- Holds the two decks of a drone's frame 65 mm apart near the middle. In two of its three places it also guides the battery as it is lowered in.
- Datum: the beam's centre, with its length across the craft.
- Both decks are 3 mm thick. Each has holes for M5 x 14 screws 90 mm either side of the centre.
- The battery's flat side passes 10.5 mm from the line of screws and needs about 0.5 mm of play.
- A tank stands 16 mm from that line on the other side.
- Leads cross the frame from 130 mm outward.
- Side load: the 13.4 kg battery at 1 g, 130 N.
- 600 a year, outdoors, in spray mist.

Everything here can share one constant section, so the beam is an extrusion in 6061-T6, sawn to 240 mm, drilled and tapped. At 600 a year that leaves little work on each.

The section is 65 mm high to set the deck gap and 20 mm wide, which puts its flat side 10 mm from the screws and leaves the battery its 0.5 mm.

It is hollow. The top and bottom are 7.5 mm thick and give an M5 screw 1.5 diameters of thread; the screw's last 3.5 mm run free into the hollow. The side webs need only 2.5 mm, as the battery's push bends the beam with no more than 130 x 0.18 / 4 = 6 N m. The outer corners are rounded 1.5 mm.

CAD program (OpenSCAD, mm):

```openscad
// Cross beam.

$fn = 96;

DECK_LO = 655;
DECK_HI = 720;
BEAM_W = 20;
BEAM_H = DECK_HI - DECK_LO;
BEAM_WEB = 2.5;
BEAM_FLANGE = 7.5;
CROSS_L = 240;
CROSS_HOLE_Y = 90;
SIDES = [-1, 1];
eps = 0.01;

module drilled(d, depth) {
    translate([0, 0, -depth])
        cylinder(d = d, h = depth + eps);
}

module rounded_rectangle(w, h, r) {
    offset(r = r)
        square([w - 2 * r, h - 2 * r], center = true);
}

module beam_section() {
    difference() {
        rounded_rectangle(BEAM_W, BEAM_H, 1.5);
        rounded_rectangle(BEAM_W - 2 * BEAM_WEB, BEAM_H - 2 * BEAM_FLANGE, 2);
    }
}

module beam_holes(xs) {
    for (x = xs, side = SIDES)
        translate([x, 0, side * BEAM_H / 2])
            rotate([side > 0 ? 0 : 180, 0, 0])
                children();
}

difference() {
    rotate([90, 0, 90])
        linear_extrude(height = CROSS_L, center = true)
            beam_section();
    beam_holes([-CROSS_HOLE_Y, CROSS_HOLE_Y])
        drilled(5, BEAM_FLANGE + 1);
}
```
